Please design a servo's middle housing, 50,000 a year. Datum: centre of the servo's underside, x toward the output, z up, mm. Axes lie at y 0.

- Seams: z 2.2, 40.6 x 20.4 outside; z 24, 39.8 x 19.6, where a cover 37.2 x 17.4 inside must register.
- x −9.8: motor 15 x 17, face at z 20.8, boss 5, locating hole 1.6 at x −15.6; pinion 3.84 across, to z 24.3. Above, a 1.2 pin, z 25.6 to 34.6, whose gear (radius 7.61, from z 23.8) rests at z 27.6, hollow below (radius 3.8 at z 25.8).
- x −0.8: 1.5 pin, z 18.6 to 34.6; its gear, radius 7.71, rests at z 22.3 and meets the pinion.
- x 10: bearing bore 5, z 24 to 27. Below it a potentiometer, body 10 square up to z 20.6, bush 3.9 x 2, shaft 3, ears for 1.7 screws at (3, 2.5) and (17, 0), z 16.1.
- Board top: z 3.8.
- Screws: 2, at (±17.7, ±7.6).
- Lead neck: 6.5 wide, +x wall, z 3.9.

Tooth forces reach 58 N.

One ABS moulding holds the foot of every axis, so at this end the gear centres depend on one tool. A 1.2 mm deck splits it: gears above, motor and electrics below. Below the deck the walls are 1.1 mm and lean 1° inside and out, so the mould opens straight.

The 1.2 mm pin stands directly over the motor's pinion, so a hood bridges the pinion and carries the pin in a 2 mm deep socket. The hood is open toward the first gear, so that the teeth can meet. Both pins press into blind sockets 0.02 mm undersize, whose floors set their height.

The bearing's boss is hollow, which lets the potentiometer's shaft through. A tapered peg enters the motor's locating hole and fixes its angle. Ribs guide the can with 0.03 mm of clearance at the deck and end as ledges just above the board.

A 0.8 mm lip registers the cover with 0.05 mm of play. The long screw holes are cored from both ends, and the lead's notch is open at the bottom seam, so neither needs a side core.

The model, in build123d:

```python
"""Middle case."""

from collections import namedtuple
from math import radians, tan
from build123d import *

CASE_L, CASE_W, CORNER_R = 40.6, 20.4, 1.0  # at the bottom seam; drops into a standard cut-out of 41 x 20.5
WALL, END_WALL = 1.1, 1.3  # END_WALL is the gear cover's end wall, inside which the lip fits
LIP_T, LIP_H, LIP_PLAY = 0.9, 0.8, 0.05  # lips that set the three pieces to each other
Z_LOW_SEAM, Z_TOP_SEAM = 2.2, 24.0
DRAFT, CASE_DRAFT = 0.5, 1.0
CASE_TAPER = 2 * (Z_TOP_SEAM - Z_LOW_SEAM) * tan(radians(CASE_DRAFT))
SEAM_L, SEAM_W = CASE_L - CASE_TAPER, CASE_W - CASE_TAPER
SCREW_X, SCREW_Y = 17.7, 7.6
SCREW_PLACES = [(sx * SCREW_X, sy * SCREW_Y) for sx in (-1, 1) for sy in (-1, 1)]
SCREW_HOLE_D = 2.4
CASE_BOSS_R = 2.1
SHUT_DRAFT = 3.5
EDGE_R = 0.3
INSIDE_R = 0.4
Stage = namedtuple("Stage", "module pinion wheel angle shift addendum clearance pinion_backlash wheel_backlash")
STAGE_3 = Stage(0.4, 10, 35, 20, 0.4, 1.05, 0.25, -0.05, 0.15)  # gear 2 to gear 3
STAGE_4 = Stage(0.6, 10, 26, 25, 0.1, 1.0, 0.2, 0.06, 0)  # gear 3 to output: coarse, broad-footed teeth that bear the stall
X_OUT = 10.0
X_MID = X_OUT - STAGE_4.module * (STAGE_4.pinion + STAGE_4.wheel) / 2  # middle pin
X_FAR = X_MID - STAGE_3.module * (STAGE_3.pinion + STAGE_3.wheel) / 2  # far pin above, motor below
END_PLAY, LEAD_IN = 0.2, 0.3
PIN_PRESS = 0.02
BEARING_SLIP = 0.02
Z_DECK_UNDER, Z_DECK = 20.8, 22.0
MID_PIN_D, MID_PIN_L, FAR_PIN_D, FAR_PIN_L, Z_PIN_TOP = 1.5, 16.0, 1.2, 9.0, 34.6
PIN_BOSS_R = 1.7
Z_GEAR_1 = 22.3
HOOD_R, HOOD_ROOM_D, Z_HOOD_ROOM, Z_HOOD, Z_HOOD_TOP, HOOD_CLEAR_R = 3.6, 5.02, 24.8, 25.8, 27.6, 7.92
LOW_BEARING_BORE = 5.0
LOW_BEARING_W = 3.0
Z_LOW_BEARING = 24.0
DECK_BOSS_D, Z_DECK_BOSS = 5.6, Z_LOW_BEARING + LOW_BEARING_W - END_PLAY  # it carries that bearing
MOTOR_D = 15.0
MOTOR_L = 17.0
MOTOR_KEY_X = -5.8
MOTOR_PEG_D = 1.5
MOTOR_PEG_H = 1.0
POT_W, POT_H, POT_BUSH_D, POT_BUSH_L = 10.0, 5.5, 3.9, 2.0
POT_SHAFT_D = 3.0
POT_EARS = ((-7.0, 2.5), (7.0, 0.0))
POT_EAR_T = 1.0
POT_SCREW_D = 1.7
POT_PILOT_D = 1.35
POT_BOSS_D = 3.6
Z_POT = Z_DECK_UNDER - END_PLAY  # it seats on its ears, clear of the deck
POT_SCREW_PLACES = [(X_OUT + x, y) for x, y in POT_EARS]
INNER_RIB_T, DECK_RIB_H, POT_RIB_H, PARTITION_H = 1.0, 1.3, 3.0, 9.0
Z_BOARD_TOP = Z_DECK_UNDER - MOTOR_L
Z_LEAD = 3.9
RELIEF_NECK_W = 6.6
RELIEF_NECK_H = 2 * (Z_LEAD - Z_LOW_SEAM)
ON_BASE = (Align.CENTER, Align.CENTER, Align.MIN)


def up(z, x=0.0):
    """A sketch plane that extrudes upward."""
    return Plane((x, 0, z), x_dir=(1, 0, 0), z_dir=(0, 0, 1))


def down(z, x=0.0):
    """A sketch plane that extrudes downward."""
    return Plane((x, 0, z), x_dir=(1, 0, 0), z_dir=(0, 0, -1))


def slope(height, angle):
    return height * tan(radians(angle))


def corner_bosses(radius):
    """The four screw bosses, each running out into its corner."""
    with BuildSketch() as bosses:
        with GridLocations(2 * (SCREW_X + radius), 2 * (SCREW_Y + radius), 2, 2):
            RectangleRounded(4 * radius, 4 * radius, radius)
    return bosses.sketch


def between_bosses(length, width, radius, z, height, draft):
    """A drafted block that stands on z and leaves the four screw bosses free."""
    with BuildPart() as block:
        with BuildSketch(up(z)):
            Rectangle(length, width)
        extrude(amount=height, taper=draft)
        with BuildSketch(down(z + height)):
            add(corner_bosses(radius + slope(height, draft)))
        extrude(amount=height, taper=draft, mode=Mode.SUBTRACT)
    return block.part


def lip(length, width, radius, z, height):
    """The block from which a locating lip is cut, with its lead-in."""
    with BuildPart() as block:
        add(between_bosses(length, width, radius, z, height, 2))
        chamfer(block.edges().group_by(Axis.Z)[-1], LEAD_IN)
    return block.part


def pinion_room():
    """The register of the motor's boss, and above it the room of the pinion."""
    with BuildPart() as room:
        with Locations((X_FAR, 0, Z_DECK_UNDER)):
            Cylinder(HOOD_ROOM_D / 2, Z_DECK - Z_DECK_UNDER, align=ON_BASE)
        with BuildSketch(up(Z_DECK, X_FAR)):
            Circle(HOOD_ROOM_D / 2)
        extrude(amount=Z_HOOD_ROOM - Z_DECK, taper=SHUT_DRAFT)
    return room.part


def relief_notch():
    """The way through the end wall, open toward the bottom cover."""
    with BuildPart() as notch:
        with BuildSketch(Plane.YZ.offset(CASE_L / 2 - 2 * WALL)):
            with Locations((0, Z_LEAD)):
                Trapezoid(RELIEF_NECK_W + 0.5, RELIEF_NECK_H, 90 - SHUT_DRAFT)
        extrude(amount=4 * WALL)
    return notch.part


inner_l, inner_w = CASE_L - 2 * WALL, CASE_W - 2 * WALL
lip_l, lip_w = SEAM_L - 2 * (END_WALL + LIP_PLAY), SEAM_W - 2 * (WALL + LIP_PLAY)
z_ledge, z_ears = Z_BOARD_TOP + 0.05, Z_POT - POT_H + POT_EAR_T
motor_r, z_pin = MOTOR_D / 2 + 0.03, Z_PIN_TOP - MID_PIN_L
with BuildPart() as hood:  # over the motor's pinion; it carries the far pin and is open toward gear 1
    with BuildSketch(up(Z_DECK, X_FAR)):
        Circle(HOOD_R)
    extrude(amount=Z_HOOD - Z_DECK, taper=SHUT_DRAFT)
    with BuildSketch(up(Z_HOOD, X_FAR)):
        Circle(PIN_BOSS_R + 0.2)
    extrude(amount=Z_HOOD_TOP - Z_HOOD, taper=1)
    with Locations((X_MID, 0, Z_DECK)):
        Cone(HOOD_CLEAR_R - 0.05, HOOD_CLEAR_R + 0.02, Z_HOOD_TOP - Z_DECK, align=ON_BASE, mode=Mode.SUBTRACT)
with BuildPart() as case:
    with BuildSketch(up(Z_LOW_SEAM)):
        RectangleRounded(CASE_L, CASE_W, CORNER_R)
    extrude(amount=Z_TOP_SEAM - Z_LOW_SEAM, taper=CASE_DRAFT)
    add(lip(lip_l, lip_w, CASE_BOSS_R + 0.3, Z_TOP_SEAM, LIP_H))  # lip inside the gear cover
    with BuildSketch(up(Z_DECK)):  # gear well
        Rectangle(lip_l - 2 * LIP_T, lip_w - 2 * LIP_T)
        with Locations((X_MID, 0)):
            Circle(HOOD_CLEAR_R + 0.1)
        with Locations((X_FAR, 0)):
            Circle(HOOD_CLEAR_R + 0.05)
        add(corner_bosses(CASE_BOSS_R), mode=Mode.SUBTRACT)
    extrude(amount=Z_TOP_SEAM + LIP_H - Z_DECK, mode=Mode.SUBTRACT)
    fillet(case.edges().filter_by_position(Axis.Z, Z_DECK - 0.01, Z_DECK + 0.01), EDGE_R)
    add(hood.part)
    with BuildSketch(up(Z_DECK, X_MID)):  # thrust boss of gear 1
        Circle(PIN_BOSS_R)
    extrude(amount=Z_GEAR_1 - Z_DECK, taper=10)
    with BuildSketch(Plane.XZ.shift_origin((X_OUT, 0, 0))):  # seat and shoulder of the lower bearing
        r, top, z_shoulder = (LOW_BEARING_BORE - BEARING_SLIP) / 2, Z_DECK_BOSS, Z_LOW_BEARING - END_PLAY
        Polygon((0, Z_DECK), (DECK_BOSS_D / 2 + 0.05, Z_DECK), (DECK_BOSS_D / 2, z_shoulder), (r, z_shoulder), (r, top - LEAD_IN), (r - LEAD_IN, top), (0, top),
                align=None)
    revolve(axis=Axis((X_OUT, 0, 0), (0, 0, 1)))
    with BuildSketch(up(Z_DECK, X_OUT)):  # cross rib
        Rectangle(INNER_RIB_T, lip_w - LIP_T)
    extrude(amount=DECK_RIB_H, taper=1)

    room = between_bosses(inner_l, inner_w, CASE_BOSS_R, Z_LOW_SEAM, Z_DECK_UNDER - Z_LOW_SEAM, CASE_DRAFT)
    add(room.fillet(INSIDE_R, room.edges().group_by(Axis.Z)[-1]), mode=Mode.SUBTRACT)  # for motor, potentiometer and board
    with BuildSketch(down(Z_DECK_UNDER)):  # ribs that hold the motor and end as the board's ledges
        for x in (X_FAR, X_OUT):
            with Locations((x, 0)):
                Rectangle(INNER_RIB_T + 0.2, SEAM_W - 0.6)
                Rectangle(CASE_W / 2, 2 * motor_r, mode=Mode.SUBTRACT)
        with Locations((X_FAR - motor_r, 0)):
            Rectangle(SEAM_L / 2 - 0.3 + X_FAR - motor_r, INNER_RIB_T + 0.2, align=(Align.MAX, Align.CENTER))
    extrude(amount=Z_DECK_UNDER - z_ledge, taper=DRAFT)
    with BuildSketch(down(Z_DECK_UNDER, X_FAR + motor_r)):  # partition beside the motor
        Rectangle(INNER_RIB_T + 0.1, SEAM_W - WALL, align=(Align.MIN, Align.CENTER))
    extrude(amount=PARTITION_H, taper=DRAFT)
    with Locations(down(Z_DECK_UNDER, X_FAR + MOTOR_KEY_X)):  # tapered peg that clocks the motor, and so its tags and its polarity
        Cone(MOTOR_PEG_D / 2, MOTOR_PEG_D / 2 - LEAD_IN, MOTOR_PEG_H, align=ON_BASE)
    with BuildSketch(down(Z_DECK_UNDER, X_OUT)):  # ribs that stiffen the deck beside the potentiometer
        with GridLocations(POT_W + 0.8 + INNER_RIB_T, 1, 2, 1):
            Rectangle(INNER_RIB_T, SEAM_W - WALL)
    extrude(amount=POT_RIB_H, taper=DRAFT)
    with BuildSketch(down(Z_DECK_UNDER, X_MID)):  # boss of the middle pin
        Circle(X_MID - X_FAR - motor_r - 0.1)
    extrude(amount=Z_DECK_UNDER - z_pin + 1, taper=DRAFT)
    with BuildSketch(up(z_ears)):  # bosses for the potentiometer's ears; the outer one is tied to the end wall
        with Locations(*POT_SCREW_PLACES):
            Circle(POT_BOSS_D / 2)
        with Locations(POT_SCREW_PLACES[1]):
            Rectangle(inner_l / 2 - POT_SCREW_PLACES[1][0], INNER_RIB_T, align=(Align.MIN, Align.CENTER))
    extrude(amount=Z_DECK_UNDER - z_ears, taper=-DRAFT)
    add(relief_notch(), mode=Mode.SUBTRACT)

    add(pinion_room(), mode=Mode.SUBTRACT)
    with BuildSketch(Plane.XZ.shift_origin((X_OUT, 0, 0))):  # pilot for the potentiometer's bush, and the way for its shaft
        pilot, way, z_step = POT_BUSH_D / 2 + 0.03, POT_SHAFT_D / 2 + 0.15, Z_POT + POT_BUSH_L + END_PLAY
        Polygon((0, Z_DECK_UNDER), (pilot + LEAD_IN, Z_DECK_UNDER), (pilot, Z_DECK_UNDER + LEAD_IN), (pilot, z_step), (way + 0.05, z_step + LEAD_IN),
                (way, Z_DECK_BOSS), (0, Z_DECK_BOSS), align=None)
    revolve(axis=Axis((X_OUT, 0, 0), (0, 0, 1)), mode=Mode.SUBTRACT)
    for x, d, mouth, foot in ((X_MID, MID_PIN_D, Z_GEAR_1, z_pin), (X_FAR, FAR_PIN_D, Z_HOOD_TOP, Z_PIN_TOP - FAR_PIN_L)):
        with Locations((x, 0, mouth)):  # the pins are pressed down to the floors of blind sockets
            CounterSinkHole((d - PIN_PRESS) / 2, d / 2 + 0.15, mouth - foot, 60)
    with BuildSketch(up(z_ears)):
        with Locations(*POT_SCREW_PLACES):
            Circle(POT_PILOT_D / 2)
    extrude(amount=Z_DECK_UNDER - z_ears, taper=DRAFT, mode=Mode.SUBTRACT)
    with Locations(*[(x, y, z_ears) for x, y in POT_SCREW_PLACES]):
        Cone(POT_SCREW_D / 2, POT_PILOT_D / 2 - 0.1, 0.4, align=ON_BASE, mode=Mode.SUBTRACT)
    for plane in (up(Z_LOW_SEAM), down(Z_TOP_SEAM)):  # screw holes, cored from both ends
        with BuildSketch(plane):
            with Locations(*SCREW_PLACES):
                Circle(SCREW_HOLE_D / 2)
        extrude(amount=(Z_TOP_SEAM - Z_LOW_SEAM) / 2, taper=DRAFT, mode=Mode.SUBTRACT)

result = case.part
```
